An air bellows bends and straightens the end joint of the thumb in a rehabilitation glove. It hangs between two metal ears, each 1.5 mm thick. The rear one has an 11.5 mm hole with its axis 11 mm over the cloth; the front one has an 8.5 mm hole, 9.5 mm over the cloth and about 5 mm to the side. Their middles are about 26 mm apart with the thumb straight, 39 mm at 40 degrees and 44 mm at 60. Air enters at the rear through a barbed fitting, 10.4 mm on its shank and 11.1 mm on its barb, whose shoulder stands 6 mm behind that ear's middle; the front end is closed. The supply gives plus 100 and minus 75 kPa, with relief at 130. At 40 degrees it must push with 5 N, and vented it should rest near straight. Yearly need: 20,000.

Push and pull through a changing bend call for a round, folded tube. Blow moulding makes it in one piece with its closed end, in a soft polyethylene plastomer.

Twelve folds, 10 mm in radius at the crests and 6.8 mm in the roots, have about 210 mm² of area. It is blown straight with the folds open, then heat set to 27.5 mm, so the vented thumb rests near straight. At 40 degrees the folds are stretched by 10 mm; at an estimated 0.65 N/mm, 21 − 6.5 = 14.5 N is left. Straight, each fold has about 2 mm and closes to 1.2.

The last two folds slim to 8.4 mm, because the front ear's axis is only 9.5 mm over the cloth. The rear neck is pressed to a 10 mm bore with a 0.5 mm wall, so the fitting's barb stretches it 11%. Both ends sit 0.2 mm tight in their ears, between a fold and a bead.

CAD program (build123d, mm):

```python
"""Thumb tip bellows, drawn as it works and not as it is moulded.

The hand is closed round a massage ball: the thumb's end joint is at 40 degrees, and the folds are bowed and stretched from their free 27.5 mm to a span of 37.5.
It is blown straight with the folds this far open, and then heat set straight to 27.5 mm.
The origin is the middle of the rear ear; x runs toward the front ear and z away from the thumb.
"""

from collections import namedtuple
from build123d import *

FINGER_R = 12  # over the cloth
KNUCKLES = {"index": (2, 0, 102), "middle": (6, 24, 106), "ring": (4, 48, 102), "little": (-3, 70, 93)}  # of a size L hand
SPLAY = 2  # from each finger to the next
FIRST, SECOND, THIRD = 45, 25, 43  # links; the last to the pocket's end
LITTLE_LINKS, LITTLE_R, LITTLE_DOME = (37, 20, 32), 11, 12
ROOT_RISE = 28  # slope of the back of the hand under the root anchors
FINGER_POSE = (33, 39, 52)  # flexion round the ball
FINGER_RANGE = (70, 80, 60)
TIP_DOME = 22
THUMB_AT, THUMB_DIP, THUMB_ROLL = (-25, -29.5, 54), 26, 93
THUMB_FIRST, THUMB_SECOND = 37, 48
THUMB_POSE, THUMB_RANGE = (28, 40), (45, 60)
STRIP = 1.5
EAR_PITCH = 19
EAR_HOLE = 11.5
EAR_RISE = 11
SHORT_PITCH = 13
LITTLE_ANCHOR = 13.5
TIP_SLIM = 1.5  # a tip's ear stands that much lower; ear and neck are that much less in radius
ROOT_BACK, ROOT_UP = 17, 28.7  # root anchor from its knuckle
FIRST_ANCHOR, SECOND_ANCHOR, TIP_ANCHOR = 19, 9, 19.5  # along their links
TIP_SEAT = Pos(0, 0, -EAR_RISE - 0.4) * Rot(0, 3, 0) * Pos(0, 0, EAR_RISE)  # the stitches draw a tip's foot down onto the dome
THUMB_ANCHOR, THUMB_TIP_ANCHOR = 18.5, 25
THUMB_TIP_ROLL, THUMB_TIP_R = 11, 18  # that anchor sits aside, round the oval
THUMB_ROOT_AT, THUMB_ROOT_DIP = (-47, -45.5, 66), 36
TIP_STAY_EDGE = 4.5
LITTLE_STAY_EDGE = 3.8  # the slimmer stay reaches further round, past its stitches and short of the pocket's seam
CREST_R, ROOT_R, CREST_WIDTH, CREST_SLOPE, ROOT_LAND = 10, 6.8, 1.2, 0.5, 0.3
FOLD_WALL, CREST_MITRE, ROOT_MITRE = 0.46, 0.25, 0.35  # a mitre: how far a corner of the inside lies along from the outside's. The flanks thin toward the crest, and a fold closes to 1.2
TIP_TAPER, TAPERED_FOLDS = 1.6, {"tip": 4, "thumb tip": 2}  # a tip bellows slims toward its closed end
FOLD_START = 0.9  # from the middle of an ear
NECK_R, NECK_LENGTH, BEAD_R, RIB_R = 5.5, 6, 6.25, 5.8
NECK_WALL = 0.5  # pressed to size between the mould and a polished pin
SEAT_R, NECK_BORE_R = EAR_HOLE / 2 + 0.1, NECK_R - NECK_WALL
SEAT = [(-STRIP / 2 - 0.05, SEAT_R), (STRIP / 2 + 0.05, SEAT_R), (STRIP / 2 + 0.1, BEAD_R), (1.6, BEAD_R)]  # distance from the ear's middle, radius
NECK = [*SEAT, (2.8, NECK_R), (4.6, NECK_R), (5, RIB_R), (5.5, RIB_R), (NECK_LENGTH, NECK_R)]  # the bead's ramp leads it through the ear
SEAT_ROOM = [(-1.2, SEAT_R - NECK_WALL), (1, SEAT_R - NECK_WALL), (1.45, BEAD_R - NECK_WALL)]
NECK_ROOM = [*SEAT_ROOM, (2.6, NECK_BORE_R), (4.7, NECK_BORE_R), (5.25, RIB_R - NECK_WALL), (5.8, NECK_BORE_R)]
ROOT_NECK_LENGTH = 14  # a chain's first neck runs on under the wire tie, to the inlet's flange
KNOB = [*((x, r - TIP_SLIM) for x, r in SEAT), (2.6, 4.2), (3.4, 3.3), (4, 2), (4.2, 0.8)]  # the closed end of a tip bellows
KNOB_ROOM = [*((x, r - TIP_SLIM) for x, r in SEAT_ROOM), (2.3, 3.85), (3, 3.1), (3.6, 1.8), (3.8, 0.7)]
BELLOWS = {  # folds, and how far the middle bows out sideways and upward
    "knuckle": (11, 0, 2.6), "middle": (10, 0, 2.4), "tip": (12, 0, 4.3), "thumb knuckle": (9, -1, 2), "thumb tip": (12, -1, 4.8)}
Digit = namedtuple("Digit", "name links lengths pose range anchors bellows pitches r dome stay_edge", defaults=((EAR_PITCH,) * 4, FINGER_R, TIP_DOME, TIP_STAY_EDGE))


def ahead(frame, x, y=0, z=0):
    return (frame * Pos(x, y, z)).position


def way(frame):
    return frame.x_axis.direction


def ear(digit, k, side):
    return digit.anchors[k] * Pos(side * digit.pitches[k] / 2, 0, 0)


def far_ear(digit, k):
    """The ear in which that bellows of a digit ends."""
    return ear(digit, k + 1, -1) * Pos(0, 0, -TIP_SLIM if "tip" in digit.bellows[k] else 0)


def on_link(link, along):
    return link * Pos(along, 0, FINGER_R + EAR_RISE)


def finger(name, lengths=(FIRST, SECOND, THIRD)):
    root = Pos(KNUCKLES[name]) * Rot(0, 0, SPLAY * list(KNUCKLES).index(name)) * Rot(0, -ROOT_RISE, 0)
    one = root * Rot(0, FINGER_POSE[0], 0)
    two = one * Pos(lengths[0], 0, 0) * Rot(0, FINGER_POSE[1], 0)
    three = two * Pos(lengths[1], 0, 0) * Rot(0, FINGER_POSE[2], 0)
    anchors = [root * Pos(-ROOT_BACK, 0, ROOT_UP), on_link(one, FIRST_ANCHOR), on_link(two, SECOND_ANCHOR), on_link(three, TIP_ANCHOR) * TIP_SEAT]
    return Digit(name, [one, two, three], lengths, FINGER_POSE, FINGER_RANGE, anchors, ["knuckle", "middle", "tip"])


def little_finger():
    """Its two middle yokes are short, so that the bellows of the other fingers lie over its own joints."""
    steps = [a.inverse() * b for a, b in zip(INDEX.anchors, INDEX.anchors[1:])]
    digit, less = finger("little", LITTLE_LINKS), Pos((SHORT_PITCH - EAR_PITCH) / 2, 0, 0)
    first = digit.links[0] * Pos(LITTLE_ANCHOR, 0, LITTLE_R + EAR_RISE)
    second = first * less * steps[1] * less
    anchors = [first * (steps[0] * less).inverse(), first, second, second * less * steps[2]]
    return digit._replace(anchors=anchors, pitches=(EAR_PITCH, SHORT_PITCH, SHORT_PITCH, EAR_PITCH), r=LITTLE_R, dome=LITTLE_DOME, stay_edge=LITTLE_STAY_EDGE)


def thumb():
    one = Pos(THUMB_AT) * Rot(0, THUMB_DIP, 0) * Rot(THUMB_ROLL, 0, 0)
    two = one * Pos(THUMB_FIRST, 0, 0) * Rot(0, THUMB_POSE[1], 0)
    root = Pos(THUMB_ROOT_AT) * Rot(0, THUMB_ROOT_DIP, 0) * Rot(90, 0, 0) * Rot(0, -THUMB_POSE[0], 0)
    aside = Pos(0, 0, FINGER_R - THUMB_TIP_R) * Rot(THUMB_TIP_ROLL, 0, 0) * Pos(0, 0, THUMB_TIP_R - FINGER_R)
    anchors = [root, on_link(one, THUMB_ANCHOR), on_link(two * aside, THUMB_TIP_ANCHOR) * TIP_SEAT]
    return Digit("thumb", [one, two], (THUMB_FIRST, THUMB_SECOND), THUMB_POSE, THUMB_RANGE, anchors, ["thumb knuckle", "thumb tip"])


INDEX, MIDDLE, RING = finger("index"), finger("middle"), finger("ring")
LITTLE, THUMB = little_finger(), thumb()
FINGERS = [INDEX, MIDDLE, RING, LITTLE]
DIGITS = [*FINGERS, THUMB]


def lofted(outlines, ruled=False):
    sections = [Face(outline) for outline in outlines]
    with BuildPart() as part:
        loft(sections, ruled=ruled)
    return part.part


def bellows_ends(kind):
    """Its two ears, in a frame at the rear one with x toward the front one and y along the axis of the bend."""
    digit = next(d for d in DIGITS if kind in d.bellows)
    k = digit.bellows.index(kind)
    start, end = ear(digit, k, 1), far_ear(digit, k)
    y = way(start).cross(way(end)).normalized()
    z = (end.position - start.position).cross(y)
    own = Location(Plane(start.position, x_dir=y.cross(z), z_dir=z)).inverse()
    return own * start, own * end


def ring(centre, normal, r):
    return Wire.make_circle(r, Plane(centre, x_dir=Vector(0, 1, 0).cross(normal), z_dir=normal))


def rear_neck(kind):
    return ROOT_NECK_LENGTH if "knuckle" in kind else NECK_LENGTH


def bellows_rings(kind, stub=0):
    """The sections of a bellows' outside and of the room in it, from the rear neck on; stub is left on each neck beyond its mouth."""
    start, end = bellows_ends(kind)
    folds, bow_y, bow_z = BELLOWS[kind]
    a, b = ahead(start, FOLD_START), ahead(end, -FOLD_START)

    def fold(n, shift, r):
        t = n / folds
        normal = (way(start) * (1 - t) + way(end) * t).normalized()
        return ring(a + (b - a) * t + Vector(0, bow_y, bow_z) * (4 * t * (1 - t)) + normal * shift, normal, r)

    def with_ends(rings, neck, knob, past):
        rear, front = ([*neck, (length + past, neck[-1][1])] if length + past > neck[-1][0] else neck for length in (rear_neck(kind), NECK_LENGTH))
        return [*(ring(ahead(start, -x), way(start), r) for x, r in rear[::-1]), *rings, *(ring(ahead(end, x), way(end), r) for x, r in (knob if "tip" in kind else front))]

    def slim(n):
        return TIP_TAPER * max(1 - (folds - n) / TAPERED_FOLDS[kind], 0) if "tip" in kind else 0

    def skin(sink, root, crest):
        rings = []
        for n in range(folds):
            top, before, after = CREST_R - sink - slim(n + 1), ROOT_R - sink - slim(n) / 2, ROOT_R - sink - slim(n + 1) / 2
            rings += [fold(n, root, before), *(fold(n + 0.5, x, top - CREST_SLOPE * abs(x)) for x in (-crest, 0, crest)), fold(n + 1, -root, after)]
        return rings

    return with_ends(skin(0, ROOT_LAND / 2, CREST_WIDTH / 2), NECK, KNOB, stub), with_ends(skin(FOLD_WALL, ROOT_LAND / 2 + ROOT_MITRE, CREST_WIDTH / 2 - CREST_MITRE), NECK_ROOM, KNOB_ROOM, stub + 1)


kind = "thumb tip"

outside, room = (lofted(rings, ruled=True) for rings in bellows_rings(kind))
with BuildPart() as part:
    add(outside)
    add(room, mode=Mode.SUBTRACT)

result = part.part
```
